The top of an indoor resistor enclosure has to let out the heat of 2,770 W without a fan and keep fingers off live wire. No opening may pass a 12.5 mm ball.

The box below measures 735 mm over its end panels and 457 mm over its side covers. The end panels' top edges are the datum; the side covers stop 3 mm below it. Two upright M12 bolts stand on the long centreline, 698 mm apart. Each carries a washer, 27 mm across, whose top is 37.5 mm above the datum; the lid rests on these two and is nutted down from above. The bolts are earthed, and the lid has to be earthed through them. Nobody stands on it. It comes off whenever a setting is changed. Expect the air leaving to be about 55 K warmer than the room. 600 a year.

A flat sheet on two supports would sag and leave the gap above the box open, so the lid is a shallow tray of 1.5 mm DC01, 735 x 460 mm. Its end skirts are 39 mm deep: 37.5 mm plus the sheet, so they just meet the end panels. The side skirts are 37 mm and stop 5 mm above the covers, well under the ball's 12.5 mm.

The air leaves through 54 groups of five slots, each 9.5 x 69.5 mm, about 178,000 mm2 in all. Carrying off 2,770 W at 55 K takes 0.05 kg/s, some 0.3 m/s through them. The groups alternate in direction, and webs of at least 2.8 mm remain, nearly twice the thickness.

At 600 a year one slot tool in a turret punch makes the whole pattern. The sheet is then levelled, deburred, folded and powder coated. The coat is masked 30 mm across round each bolt hole, on both faces, so that the washers bear on bare steel and earth the lid. The bolt holes are 14 mm, so the lid drops on easily. Each end skirt has a notch, 32 x 2.5 mm, in its lower edge.

CAD program (CadQuery, mm):

```python
"""Lid, drawn upside down: its top face lies on z = 0, and the end skirts rise to z = 39, the level of the end panels' top edges."""

import cadquery as cq

LENGTH = 735
LID_T = 1.5
LID_W, END_SKIRT, SIDE_SKIRT, SEAM = 460, 39, 37, 1
NOTCH_W, NOTCH_H = 32, 2.5
LID_BOLT_IN, LID_BOLT_HOLE = 18.5, 14
VENT_L, VENT_W, VENT_PITCH, VENTS, GROUP_PITCH = 69.5, 9.5, 12.7, 5, 67.7
LID_GROUPS = (9, 6)
ON_BASE = (True, True, False)


def channel(plane, width, legs, length, t):
    """Sheet on z = 0 with two edges folded up; its section lies in the plane."""
    w = width / 2
    return (
        cq.Workplane(plane)
        .moveTo(-w, legs[0])
        .lineTo(-w, 2 * t)
        .tangentArcPoint((-w + 2 * t, 0), relative=False)
        .lineTo(w - 2 * t, 0)
        .tangentArcPoint((w, 2 * t), relative=False)
        .lineTo(w, legs[1])
        .lineTo(w - t, legs[1])
        .lineTo(w - t, 2 * t)
        .tangentArcPoint((w - 2 * t, t), relative=False)
        .lineTo(-w + 2 * t, t)
        .tangentArcPoint((-w + t, 2 * t), relative=False)
        .lineTo(-w + t, legs[0])
        .close()
        .extrude(length / 2, both=True)
    )


def vent_groups(columns, rows):
    """Middle and slot direction of each group of the basket-weave pattern."""
    return [((i - (columns - 1) / 2) * GROUP_PITCH, (j - (rows - 1) / 2) * GROUP_PITCH, 0 if (i + j) % 2 else 90)
            for i in range(columns) for j in range(rows)]


def vents(groups):
    steps = [(k - (VENTS - 1) / 2) * VENT_PITCH for k in range(VENTS)]
    slots = cq.Workplane("XY")
    for x, y, angle in vent_groups(*groups):
        if angle == 90:
            slots = slots.pushPoints([(x + s, y) for s in steps]).rect(VENT_W, VENT_L)
        else:
            slots = slots.pushPoints([(x, y + s) for s in steps]).rect(VENT_L, VENT_W)
    return slots.extrude(LID_T)


lid = channel("XZ", LENGTH, (END_SKIRT, END_SKIRT), LID_W - 4 * LID_T, LID_T).union(
    channel("YZ", LID_W, (SIDE_SKIRT, SIDE_SKIRT), LENGTH - 4 * LID_T, LID_T)
)

# past the corner reliefs the skirts run on to an open seam
skirts = cq.Workplane("XY", origin=(0, 0, 2 * LID_T))
lid = lid.union(
    skirts.rarray(LENGTH - LID_T, 1, 2, 1)
    .box(LID_T, LID_W - 2 * (LID_T + SEAM), END_SKIRT - 2 * LID_T, centered=ON_BASE)
).union(
    skirts.rarray(1, LID_W - LID_T, 1, 2)
    .box(LENGTH - 2 * (LID_T + SEAM), LID_T, SIDE_SKIRT - 2 * LID_T, centered=ON_BASE)
)

bolt_holes = (
    cq.Workplane("XY")
    .rarray(LENGTH - 2 * LID_BOLT_IN, 1, 2, 1)
    .circle(LID_BOLT_HOLE / 2)
    .extrude(LID_T)
)
notches = cq.Workplane("XY", origin=(0, 0, END_SKIRT - NOTCH_H)).box(LENGTH, NOTCH_W, NOTCH_H, centered=ON_BASE)

result = lid.cut(bolt_holes).cut(notches).cut(vents(LID_GROUPS))
```
